- An indoor robot stands on four swivel castors. Each is too tall to hang under the 6 mm floor plate, so it passes through a 90 mm round opening and needs a seat above it.
- Datum: the swivel axis, at the plate's top face.
- Castor: top plate 60 x 60 mm, its upper face 23 mm above the datum, with four holes for M6 on a 48 mm square. Its screws come from below; once the robot is closed, nobody can hold a nut above.
- The wheel swings all round and sweeps a radius of 36 mm at the height of the datum.
- Floor plate: four M4 threads at x = ±55, y = ±13.
- A sprung wheel carrier beside the castor comes down to 2 mm above the datum. Its straight edge passes 63 mm from the swivel axis, square to a line at 47° to the x axis: toward +x and +y on two castors, toward -x and +y on the other two.
- Load: 172 N, half of the loaded robot, acting 23 mm off the swivel axis in any direction.
- Needed: 800 a year.

The seat has to bridge a hole and let the wheel swing beneath it. I bend a hat section from 2.5 mm steel sheet, zinc plated: two feet, two legs and a crown 23 mm up. The feet's corners are cut by 9 mm, as a square one would reach 2 mm under the wheel carrier, which comes down lower than the sheet's top. Cut, they clear its edge by 4 mm. All four are cut, so one bracket suits every castor.

The legs are 76 mm apart inside, so the wheel's 36 mm sweep clears them by about 2 mm. The strip is 62 mm wide, but the crown widens to 66 mm. That leaves 9 mm from the middle of each M6 hole to the edge. The holes are 8.7 mm for clinch nuts, which stay put while the castor is screwed on from below.

With the load 23 mm toward one leg, that leg takes 172 × 62 / 78.5 = 136 N. At the row of holes, 15 mm from the leg's middle plane, the moment is 2,080 N mm on 48.6 mm of remaining width: about 41 MPa, far below yield.

The part in build123d (millimetres):

```python
"""Castor bracket."""

from build123d import *

M4_CLEAR = 4.5
M6_CLINCH = 8.7
PLATE_T = 6
PLATE_Z = 41
FLOOR_Z = PLATE_Z + PLATE_T
STEEL_T = 2.5
CASTOR_H = 70
CASTOR_HOLES = 48
BRACKET_W, BRACKET_SPAN, BRACKET_L, BRACKET_CORNER, BRACKET_SCREW = 62, 76, 126, 9, (55, 13)
CASTOR_NUT_EDGE = 9  # from the middle of an M6 clinch nut to the edge of its sheet
BRACKET_CROWN = CASTOR_HOLES + 2 * CASTOR_NUT_EDGE


def corners(x, y):
    return [(-x, -y), (x, -y), (x, y), (-x, y)]


def folded(points, thick):
    """The section of a strip whose middle line runs through points, bent at an inside radius of one thickness."""
    with BuildSketch() as section:
        with BuildLine():
            FilletPolyline(*points, radius=1.5 * thick)
        trace(line_width=thick)
    return section.sketch


def hat(span, height, length, thick):
    """A hat section: feet on y = 0, span between the legs, height under the crown."""
    leg, foot, crown = (span + thick) / 2, thick / 2, height + thick / 2
    return folded([(-length / 2, foot), (-leg, foot), (-leg, crown), (leg, crown), (leg, foot), (length / 2, foot)], thick)


with BuildPart() as bracket:
    extrude(Plane.XZ * hat(BRACKET_SPAN, CASTOR_H - FLOOR_Z, BRACKET_L, STEEL_T), BRACKET_W / 2, both=True)
    chamfer(bracket.edges().filter_by(Axis.Z).filter_by(lambda e: abs(e.center().X) > BRACKET_L / 2 - 0.1), BRACKET_CORNER)
    with BuildSketch(Plane.XY.offset(CASTOR_H - FLOOR_Z)):  # the crown widens round the clinch nuts
        RectangleRounded(BRACKET_CROWN, BRACKET_CROWN, CASTOR_NUT_EDGE)
    extrude(amount=STEEL_T)
    with Locations(*corners(*BRACKET_SCREW)):
        Hole(M4_CLEAR / 2)
    with GridLocations(CASTOR_HOLES, CASTOR_HOLES, 2, 2):
        Hole(M6_CLINCH / 2)

result = bracket.part
```
